Mains and compressed air enter a control cabinet at the top of its back. One panel there carries the inlet fittings. Positions are (distance from the cabinet's left side seen from the front, height above ground), in mm.

- It closes the back over 1,050 mm, from 880 to 1,110 high. Covers below end at 879.
- It lies on four 30 mm posts centred at 15, 510, 540 and 1,035, with pilot holes for 4.2 mm screws at heights 910 and 1,070.
- Fan, 120 mm square, at (371, 985), screws on a 105 mm square. Fingers must not reach it.
- Main switch, 22 mm, at (721, 1,010).
- Two M16 cable glands at (611, 930) and (831, 930).
- Air regulator, two 4.2 mm tapping screws at (876, 1,010) and (986, 1,010).
- M6 earth screw at (581, 1,000).
- A tug of 100 N on a hose or cable must not visibly bow it.
- 24 a year.

The tug decides the shape. Between posts the panel spans 495 mm. A flat 2 mm aluminium sheet would bow about 24 mm under 100 N at mid-span. With an 18 mm flange along the top and bottom, the same sheet bows about 0.6 mm as a beam, and its web dishes up to 1.7 mm more between the flanges. That makes 2.3 mm at worst, a tenth of the flat sheet's bow and hard to see over half a metre.

The flanges point away from the cabinet, because the web has to lie flat on all four posts. The channel is 230 mm high and 1,048 mm long, 1 mm short at each end.

I laser-cut it from 5052, which folds well at 2 mm, and powder coat it. A 20 mm circle round the earth hole is masked on the inner face, because the earth wire and its washer must meet bare metal. All openings are cut in the flat: 4.5 mm holes for the post and fan screws, 22.4 mm for the switch, 16.4 mm for the glands, 6.6 mm for the earth screw and 3.4 mm pilots for the regulator.

Air for the fan passes through nine slots, 86 mm long and 6 mm wide, too narrow for a finger.

The model, in build123d:

```python
"""Inlet panel. A channel, screwed to all four posts.

x = 0 is 1051 mm to the right of the cabinet's left side, so the brief's distances are x + 1051; y runs from the frame's front to its back, and z is the height above ground.
"""

from build123d import *

CLEAR = {3: 3.4, 4: 4.5, 5: 5.5, 6: 6.6, 8: 9, 10: 11, 12: 13}
PILOT = 3.4  # for ST4.2 tapping screws
TUBE = 30
FRAME_Z, DEPTH, BAY = (70, 1110), 600, 525
SKIN = 1
CABINET_X = -2 * BAY - SKIN
REAR_SCREW_Z = (120, 840, 910, 1070)
INLET_Z = 880
INLET_FLANGE = 18
INLET_EARTH_AT, MAIN_SWITCH_AT, FAN_AT, GLAND_AT, AIR_UNIT_AT = (-470, 1000), (-330, 1010), (-680, 985), [(-440, 930), (-220, 930)], (-120, 1010)


def front(y):
    """Sketch plane with x and z; it extrudes toward the operator."""
    return Plane.XZ.offset(-y)


def side(x):
    """Sketch plane with y and z; it extrudes to the right."""
    return Plane.YZ.offset(x)


def boss(axis, d, span, centres=((0, 0),), mode=Mode.ADD):
    """Cylinders along an axis; each centre gives the other two coordinates in alphabetical order."""
    k = "xyz".index(axis)
    with Locations(*[(*c[:k], sum(span) / 2, *c[k:]) for c in centres]):
        Cylinder(d / 2, abs(span[1] - span[0]), rotation=[(0, 90, 0), (90, 0, 0), (0, 0, 0)][k], mode=mode)


def holes(axis, d, span, centres=((0, 0),)):
    boss(axis, d, span, centres, Mode.SUBTRACT)


def outline(points, radius=0):
    """A closed polygon with its corners rounded."""
    with BuildSketch(mode=Mode.PRIVATE) as sketch:
        with BuildLine():
            Polyline(*points, close=True)
        make_face()
        if radius:
            fillet(sketch.vertices(), radius)
    return sketch.sketch


def folded(points, t, radius=None):
    """Section of a folded sheet: one face follows the points, and the metal lies to their left."""
    radius = radius or t
    path = [Vector(*p) for p in points]
    ways = [(b - a).normalized() for a, b in zip(path, path[1:])]
    lefts = [Vector(-w.Y, w.X) for w in ways]
    other = [p + (a + b) * (t / (1 + a.dot(b))) for p, a, b in zip(path, lefts[:1] + lefts, lefts + lefts[-1:])]
    with BuildSketch(mode=Mode.PRIVATE) as sketch:
        add(outline([(p.X, p.Y) for p in path + other[::-1]]))
        for k in range(1, len(path) - 1):
            turns_left = ways[k - 1].cross(ways[k]).Z > 0
            for corner, outer in ((path[k], turns_left), (other[k], not turns_left)):
                fillet(sketch.vertices().sort_by_distance(corner)[0], radius + t * outer)
    return sketch.sketch


def plate(plane, sketch, t, mode=Mode.ADD):
    extrude(plane * sketch, t, dir=plane.z_dir, mode=mode)


def slots(plane, length, width, t, centres, rotation=0):
    with BuildSketch(mode=Mode.PRIVATE) as sketch:
        with Locations(*centres):
            SlotOverall(length, width, rotation=rotation)
    plate(plane, sketch.sketch, t, Mode.SUBTRACT)


def grid(us, vs):
    return [(u, v) for u in us for v in vs]


def around(centre, half):
    return centre - half, centre + half


def inset(span, by):
    return span[0] + by, span[1] - by


CABINET_POST_X = [CABINET_X + bay * BAY + x for bay in (0, 1) for x in inset((0, BAY), TUBE / 2)]
FAN_SCREWS = grid(around(FAN_AT[0], 52.5), around(FAN_AT[1], 52.5))
AIR_UNIT_SCREWS = grid(around(AIR_UNIT_AT[0], 55), [AIR_UNIT_AT[1]])

face, through, lip = front(DEPTH + 2), (DEPTH, DEPTH + 2), DEPTH + INLET_FLANGE
with BuildPart() as part:
    plate(side(CABINET_X + 1), folded([(lip, FRAME_Z[1]), (DEPTH, FRAME_Z[1]), (DEPTH, INLET_Z), (lip, INLET_Z)], 2), 2 * BAY - 2)
    holes("y", CLEAR[4], through, grid(CABINET_POST_X, REAR_SCREW_Z[2:]) + FAN_SCREWS)
    holes("y", CLEAR[6], through, [INLET_EARTH_AT])
    holes("y", 22.4, through, [MAIN_SWITCH_AT])
    holes("y", 16.4, through, GLAND_AT)
    holes("y", PILOT, through, AIR_UNIT_SCREWS)
    slots(face, 86, 6, 2, grid([FAN_AT[0]], [FAN_AT[1] + 11 * k for k in range(-4, 5)]))

result = part.part
```
